A robot's left hand holds 2 kg. Design the gripping-side half of its body, which carries five drives; 50 a year. Datum: wrist centre, z up the forearm, gripping side at −x.

- Wrist: a tube 34 mm across, which reaches down to z = −14. An M4 screw enters it from −x at z = −8.
- Four finger drives, each 14 mm (x) × 10 (y), reach 44 mm from the knuckle axis toward the wrist and 7 mm beyond it. Knuckle axes lie at x = 0 and (y, z) = (−30, −97), (−10, −99), (10, −95), (30, −88). Each drive has a cross hole along x, 26 mm from its knuckle.
- A fifth drive of that size lies along +y from (−8, −38, −30) and swings the thumb by 90° across the palm. The thumb's knuckle lies 31 mm from the swing axis, at z = −57. From there the closed thumb, 42 mm long to its next joint, 18 mm wide and 9 mm from its middle to its gripping face, slopes down and 30° inward.
- A rubber pad, 34 × 20 mm, faces the load at y 16, z −63.
- Drive leads leave each drive at the end far from its axis and run to the wrist. A sixth, from a drive inside the thumb, comes in from −y at x = −6, z = −19.5.
- A cover closes the back. Two tapping screws along x hold it, at (y, z) = (−20, −61) and (20, −59).

All five pockets open to the back of the hand. The finger drives drop in that way, and the thumb's slides in from the side. The pockets are 10.5 mm wide for the 10 mm drives. Their floors lie at x = −7, and the thumb's at −15. The piece ends at x = 7, level with the backs of the finger drives, so the cover closes straight over them. One tapping screw through each drive's cross hole bites in a 1.7 mm pilot hole in the floor. The thumb drive's pilot hole runs to x = −21, but the palm's plain outside lies at x = −20 there. The hole would come out where the hand grips, and the point of the 19 mm screw would stand level with the surface. So a rounded boss 8 mm across covers that spot, out to x = −22.5, which leaves 1.5 mm over the hole.

The edge stays 10.5 mm short of every knuckle, so the fingers swing free. Where the closed thumb comes to rest, I cut the palm back for swings of 0°, 45° and 90°. A flat of 35 × 21 mm takes the rubber pad. A channel leads the wires round the pockets to the wrist, where half a socket fits the tube. A 1.7 mm wall stands between the end of the thumb drive's pocket, at y = 6.3, and the channel, at y = 8. It would shut that drive's lead in, so a slot 3 mm wide passes through it at z = −30, open to the back and down to x = −10.

Pockets in several directions and a rounded outside would need a costly mould. Sintered PA12 gives them directly, is tough, and holds tapping screws.

The part in FreeCAD (millimetres):

```python
"""Left palm."""

import math

import FreeCAD as App
import Part
from FreeCAD import Vector

RANGES = {"thumb": (-15, 45)}  # from upright, with hanging arms
CLEARANCE = {4: 4.5}
TUBE = 34
WRIST_STUB = 14
KNUCKLES = {"index": (-30, -97), "middle": (-10, -99), "ring": (10, -95), "little": (30, -88)}
KNUCKLE_ROOM = 10.5
PHALANX = 42
FINGER_HALF = 8.5
DRIVE_HALF, DRIVE_SIDE, DRIVE_L = 7, 5, 44  # a finger's drive: half height, half width, length
FINGER_DRIVE_SCREW = 26
PALM_PAD = (-16.5, 16, -63)
PADS = {"Palm pad": (20, 34)}
THUMB_AXIS, THUMB_KNUCKLE, THUMB_TILT = (-8, -38, -30), (31, -27), 15
THUMB_RESTS = (0, 45, 90)  # swings at which the palm is relieved for the closed thumb
THUMB_BOSS = (8, -22.5)  # over the point of the thumb drive's screw: diameter, outermost x
PALM_SPLIT = 7
PALM_SCREWS = [(-20, -61), (20, -59)]
LEAD_WAY = [(-11, -12), (11, -12), (22, -22), (33, -34), (34, -46), (14, -53), (-14, -56), (-34, -55), (-34, -42), (-14, -38), (8, -37), (8, -31.5), (5, -31.5), (5, -28.5), (8, -28.5), (8, -23), (-11, -23)]  # in the palm; its notch lets the thumb drive's lead in
PALM_ROWS = [(-90, -12, 13, -43, 43, 6), (-65, -16, 15, -44, 44, 5), (-40, -19, 17, -38, 41, 4), (-16, -22, 22, -28, 30, 2.4), (-0.3, -23, 23, -24, 24, 2)]
RIGHT = Vector(1, 0, 0)
LEFT = Vector(-1, 0, 0)
BACK = Vector(0, 1, 0)
UP = Vector(0, 0, 1)


def rounded(corners, radius=0):
    """A face from corners (u, v)."""
    points, ends, edges = [Vector(u, v, 0) for u, v in corners], [], []
    for k, here in enumerate(points):
        a = (points[k - 1] - here).normalize()
        b = (points[(k + 1) % len(points)] - here).normalize()
        half = a.getAngle(b) / 2
        r = radius if half < 1.56 else 0
        middle = here + (a + b).normalize() * (r / math.sin(half) - r) if r else None
        ends.append((here + a * (r / math.tan(half)), middle, here + b * (r / math.tan(half))))
    for (start, middle, end), following in zip(ends, ends[1:] + ends[:1]):
        if middle is not None:
            edges.append(Part.Arc(start, middle, end).toShape())
        if (following[0] - end).Length > 1e-6:
            edges.append(Part.LineSegment(end, following[0]).toShape())
    return Part.Face(Part.Wire(edges))


def oblong(u0, u1, v0, v1, radius=0):
    return rounded([(u0, v0), (u1, v0), (u1, v1), (u0, v1)], radius)


def blend(rows, count):
    """Rows at even steps, on curves that pass through the given ones and never overshoot them."""
    steps = [math.hypot(b[0] - a[0], max(abs(v - u) for u, v in zip(a[1:5], b[1:5]))) for a, b in zip(rows, rows[1:])]
    rates = [[(v - u) / h for u, v in zip(a, b)] for a, b, h in zip(rows, rows[1:], steps)]
    slopes = [rates[0], *([2 * p * q / (p + q) if p * q > 0 else 0 for p, q in zip(a, b)] for a, b in zip(rates, rates[1:])), rates[-1]]
    marks, out = [sum(steps[:k]) for k in range(len(steps) + 1)], []
    for i in range(count):
        s = i * marks[-1] / (count - 1)
        k = min(sum(m <= s for m in marks), len(steps)) - 1
        t, h = (s - marks[k]) / steps[k], steps[k]
        out.append([(1 + 2 * t) * (1 - t) ** 2 * a + t * (1 - t) ** 2 * h * p + t * t * (3 - 2 * t) * b + t * t * (t - 1) * h * q for a, b, p, q in zip(rows[k], rows[k + 1], slopes[k], slopes[k + 1])])
    return out


def section(z, x0, x1, y0, y1, fullness):
    """Four curves round a row."""
    x, y, pull = (x0 + x1) / 2, (y0 + y1) / 2, (2 ** (-1 / fullness) - 0.5) / 0.375
    middles = [Vector(*p, z) for p in ((x1, y), (x, y1), (x0, y), (x, y0), (x1, y))]
    corners = [Vector(*p, z) for p in ((x1, y1), (x0, y1), (x0, y0), (x1, y0))]
    edges = []
    for a, b, c in zip(middles, middles[1:], corners):
        curve = Part.BezierCurve()
        curve.setPoles([a, a + (c - a) * pull, b + (c - b) * pull, b])
        edges.append(curve.toShape())
    return Part.Wire(edges)


def skin(rows):
    """A smooth solid through rows."""
    return Part.makeLoft([section(*row) for row in blend(rows, 2 * len(rows))], True, False, False, 8)


WRIST_SCREW_Z = -8
WRIST_SEAT = 3.5
FAR = 400


def block(x0=-FAR, x1=FAR, y0=-FAR, y1=FAR, z0=-FAR, z1=FAR + 200):
    return Part.makeBox(x1 - x0, y1 - y0, z1 - z0, Vector(x0, y0, z0))


def placed(shape, place):
    return shape.transformed(place.toMatrix())


def prism(face, axis, start, end):
    way, turn = {"x": (RIGHT, App.Rotation(Vector(1, 1, 1), 120)), "y": (BACK, App.Rotation(RIGHT, 90))}[axis]
    return placed(face, App.Placement(way * start, turn)).extrude(way * (end - start))


def stadium(long, high, u=0, v=0):
    return oblong(u - long / 2, u + long / 2, v - high / 2, v + high / 2, min(long, high) / 2)


THUMB_DRIVE = App.Placement(Vector(*THUMB_AXIS), App.Rotation(RIGHT, -90))  # its nose lies on the swing axis
THUMB_UNIT = App.Placement(Vector(0, -THUMB_KNUCKLE[0], THUMB_KNUCKLE[1]), App.Rotation(RIGHT, -THUMB_TILT) * App.Rotation(UP, -90))  # from the swing axis


def finger_place(y, z):
    return App.Placement(Vector(0, y, z), App.Rotation())


def drive_pocket(place):
    return placed(block(-DRIVE_HALF, 40, -DRIVE_SIDE - 0.25, DRIVE_SIDE + 0.25, 0, DRIVE_L + 0.3), place)


def knuckle_line():
    """What lies beyond the palm: each finger's joint stands free."""
    steps = [(y + s * 10 + 20 * s * (abs(y + s * 10) > 35), z + KNUCKLE_ROOM) for y, z in KNUCKLES.values() for s in (-1, 1)]
    return prism(rounded([*steps, (steps[-1][0], -140), (steps[0][0], -140)]), "x", -40, 40)


def wrist_cuts():
    return [Part.makeCylinder(TUBE / 2, WRIST_STUB + 1.5, Vector(0, 0, -WRIST_STUB - 0.5)),
            *[Part.makeCylinder(d / 2, 20, Vector(-x, 0, WRIST_SCREW_Z), LEFT) for d, x in ((CLEARANCE[4], 10), (8.2, TUBE / 2 + WRIST_SEAT))]]


def make_palm():
    x, y, z = THUMB_AXIS
    drives = [*(finger_place(*k) for k in KNUCKLES.values()), THUMB_DRIVE]
    land = oblong(*(at + s * (size / 2 + 0.5) for at, size in zip(PALM_PAD[1:], PADS["Palm pad"][::-1]) for s in (-1, 1)), 3)
    palm = skin(PALM_ROWS).fuse(prism(land, "x", PALM_PAD[0], 0))
    palm = palm.fuse(Part.makeSphere(THUMB_BOSS[0] / 2, Vector(THUMB_BOSS[1] + THUMB_BOSS[0] / 2, y + FINGER_DRIVE_SCREW, z), LEFT, 0, 90, 360))
    palm = palm.cut([prism(land, "x", -30, PALM_PAD[0]), block(x0=PALM_SPLIT, z1=-20), block(x0=0.2, z0=-20.5), knuckle_line()])
    palm = palm.cut([*[drive_pocket(place) for place in drives], block(-40, 40, -60, y + 10.5, z - 9.6, 1), *wrist_cuts()])
    for swing in THUMB_RESTS:
        place = App.Placement(Vector(*THUMB_AXIS), App.Rotation(UP, -swing)) * THUMB_UNIT * App.Placement(Vector(), App.Rotation(BACK, RANGES["thumb"][1]))
        palm = palm.cut(placed(block(-FINGER_HALF - 0.6, 0, -9.5, 9.5, -PHALANX - 10, 0), place))
    palm = palm.cut([prism(rounded(LEAD_WAY, 1), "x", -10, 20), prism(stadium(8, 5, -6, -19.5), "y", -40, 0)])
    return palm.cut([*[Part.makeCylinder(1.7 / 2, 7, place.multVec(Vector(1 - DRIVE_HALF, 0, FINGER_DRIVE_SCREW)), LEFT) for place in drives],
                     *[Part.makeCylinder(1.7 / 2, 10, Vector(PALM_SPLIT + 1, *p), LEFT) for p in PALM_SCREWS]])


result = make_palm()
Part.show(result)
```
